Between the front flange and rear bracket of a servo motor, 89 mm apart, this body holds the stator core and carries its heat away. From its front end, the flange enters with a 73 js6 spigot 4.3 mm long, the core (74.1 mm outside, +0.03/-0.06, 62 mm long) must stop at 15 mm, resin fills the space behind it up to 86 mm, and the bracket enters the rear end with a 74.4 js6 spigot 2.5 mm long, which has a gap 10 mm wide at its top for the wires; four M4 bolts run the full length on an 82 mm circle, the first 29 degrees above horizontal on the right, seen from behind, four 10 mm heads of the mounting screws on a 90 mm circle at 45 degrees must be reachable from behind, and four 1.8 mm wires leave at the top, behind the resin. The core reacts 7.1 N m at peak, the outside may be 80 mm square, and 20,000 are made a year.

But for one notch, everything outside runs straight from end to end, so an extrusion in 6063-T6 gives the section without draft and conducts heat well.

The section is an 80 mm square with hollowed corners. A 10 mm radius there clears the screw heads by 1.2 mm and leaves 1.8 mm of wall beside the core. The flats have 3 mm.

The bore steps from 73 to 74 mm at 15 mm. That shoulder stops the core when it is dropped into the heated frame. With the seat at H7, the smallest core is still 0.01 mm tight when cold. Once both are 60 K warmer, the aluminium has outgrown the steel by 0.05 mm, and that core is 0.04 mm loose. The resin then holds it: over 8 mm of bore behind the core, 7.1 N m loads its bond with 0.1 MPa in shear, where epoxy on clean aluminium bears several. The bore must therefore be free of grease when the resin is cast. At the rear the bore opens to 74.4 mm, so the core passes the bracket's register freely. All three diameters are H7.

The bolt holes are 4.5 mm. A notch 10 mm wide and 3 mm long at the top rear lets the wires out and ends level with the resin.

The model, in OpenSCAD:

```openscad
/*
Frame. Its front end is z = 0, and y is up.

STACK_AT, STACK_END and BRACKET_AT count from the flange's mounting face, 15 mm before that end.
*/

$fn = 96;

EPS = 0.01;
LEAD_IN = 0.4;
CLEAR_M4 = 4.5;  // clearance hole
SIDE = 80;
RELIEF_AT = 24.5;  // the corners are hollowed from here on, to clear the mounting bolts
RELIEF_R = 10;
EDGE_R = 1.5;
BOLT_CIRCLE = 82;
TIE_ANGLES = [for (k = [0:3]) 29 + 90 * k];
FLANGE_L = 15;
STATOR_OD = 74;
STACK_L = 62;
STACK_AT = 30;
STACK_END = STACK_AT + STACK_L;
POTTING_REAR = 9;
FRAME_L = 89;
BRACKET_AT = FLANGE_L + FRAME_L;
FRAME_FRONT_BORE = 73;  // leaves a shoulder for the stack
FRAME_REAR_BORE = 74.4;
FRAME_REAR_DEPTH = 11;
LEAD_NOTCH_W = 10;
FRAME_NOTCH_L = BRACKET_AT - STACK_END - POTTING_REAR;  // down to the resin
FRAME_NOTCH_R = 2;

module rounded_rectangle(w, h, r) {
    offset(r = r)
        square([w - 2 * r, h - 2 * r], center = true);
}

// The square with hollowed corners that flange, frame and bracket share.
module body_section() {
    offset(r = EDGE_R) offset(delta = -EDGE_R)
        difference() {
            square(SIDE, center = true);
            for (x = [-1, 1], y = [-1, 1])
                translate([x, y] * (SIDE / 2 + RELIEF_AT))
                    rounded_rectangle(SIDE, SIDE, RELIEF_R);
        }
}

module bore() {
    front = FRAME_FRONT_BORE / 2;
    main = STATOR_OD / 2;
    rear = FRAME_REAR_BORE / 2;
    shoulder = STACK_AT - FLANGE_L;
    step = FRAME_L - FRAME_REAR_DEPTH;
    rotate_extrude($fn = 240)
        polygon([
            [0, -EPS], [front + LEAD_IN, -EPS], [front + LEAD_IN, 0],
            [front, LEAD_IN], [front, shoulder],
            [main, shoulder], [main, step - 1],
            [rear, step], [rear, FRAME_L - LEAD_IN],
            [rear + LEAD_IN, FRAME_L], [rear + LEAD_IN, FRAME_L + EPS], [0, FRAME_L + EPS]
        ]);
}

difference() {
    linear_extrude(FRAME_L)
        body_section();

    bore();

    for (a = TIE_ANGLES)
        rotate([0, 0, a])
            translate([BOLT_CIRCLE / 2, 0, -EPS])
                cylinder(d = CLEAR_M4, h = FRAME_L + 2 * EPS);

    // the power cores leave here
    translate([0, 0, FRAME_L])
        rotate([-90, 0, 0])
            linear_extrude(SIDE)
                rounded_rectangle(LEAD_NOTCH_W, 2 * FRAME_NOTCH_L, FRAME_NOTCH_R);
}
```
